Where a 3 mm fibre cord leaves a winch spool it has to bend toward its load, by up to 54°. We need the roller it bends over.

The roller runs on a fixed steel pin of 5 mm, between cheeks 18.6 mm apart. The pin's axis is 29 mm from the spool's, and the spool with its cord has a radius of 21.5 mm. As the spool winds, the cord wanders over 15 mm of the roller's length. It runs at about 0.3 m/s under load and can pull 525 N, which puts 480 N on the roller at the sharpest bend. Rain and dust get in, and nobody will oil it. Yearly need: 400.

With no oil and some water, the roller should be its own bearing. Acetal slides on a steel pin, takes up little water and turns easily from rod, so no bush is needed.

It is 18 mm long, which leaves 0.3 mm at each cheek and covers the cord's 15 mm sweep. The outside is a plain cylinder, because a groove would stop the cord from following the spool.

At 10 mm diameter it clears the wound spool by 29 − 5 − 21.5 = 2.5 mm; a 16 mm roller would touch it. The bore is 5.1 mm for a free fit on the pin. At 480 N it bears 480 / (5 x 18) = 5.3 MPa, in short pulls only. Small chamfers break the outer edges at both ends.

The model, in CadQuery:

```python
"""Guide roller."""

import cadquery as cq

ROLLER_D = 10
ROLLER_LONG = 18
ROLLER_PIN = (5, 30)

roller = (
    cq.Workplane("XY")
    .circle(ROLLER_D / 2)
    .extrude(ROLLER_LONG)
    .faces("<Z or >Z")
    .edges()
    .chamfer(0.3)
    .faces(">Z")
    .workplane()
    .hole(ROLLER_PIN[0] + 0.1)
)

result = roller
```
